Two of these uprights hold the front of a 15 kg sheet-metal tower on an outdoor robot, whose rear is screwed down elsewhere. Each stands on a level 30 mm square tube, 280 mm from the middle of the machine, and carries a second 30 mm tube whose underside lies 237 mm above the top of the first. Somebody may steady himself on the tower with 300 N in any level direction, shared by the pair. Forty are needed a year, for a welded frame under the hood.

Half of the push, 150 N, comes in through the tower's screws at the top of the upper tube, 267 mm above the upright's foot, and bends that foot with 40 N m. Square tube of 30 × 30 × 2 mm with rounded corners has a section modulus of about 1,860 mm³, so the stress is 22 MPa, and the tower's weight adds next to nothing. Thinner wall would still be strong enough, but 2 mm is easier to weld without burning through.

The 30 mm width matches both neighbours: the faces come flush, and the weld can run round the joint. S235 suits such a low stress and welds readily.

Both ends are sawn square at 237 mm, with no holes or notches. Length is the only size that needs care, because it sets the height of the tower's screws.

CAD program (build123d, mm):

```python
"""Hoop post."""

from build123d import *

LEDGE_Z = 798
ROOF_Z = 1065
FRAME = 30
FRAME_WALL = 2
RIVET_HEAD = 1.5
RAIL_Z, ROOF_BAR_Z = LEDGE_Z - RIVET_HEAD, ROOF_Z - RIVET_HEAD  # tops of the lower and the upper level tube; the sheet metal lies 1.5 higher, on the heads of nuts set in the upper tube and in the frame's side rails
size = FRAME
wall = FRAME_WALL
length = ROOF_BAR_Z - FRAME - RAIL_Z

with BuildPart() as part:
    with BuildSketch():
        RectangleRounded(size, size, 1.5 * wall)
        RectangleRounded(size - 2 * wall, size - 2 * wall, 0.5 * wall, mode=Mode.SUBTRACT)
    extrude(amount=length)

result = part.part
```
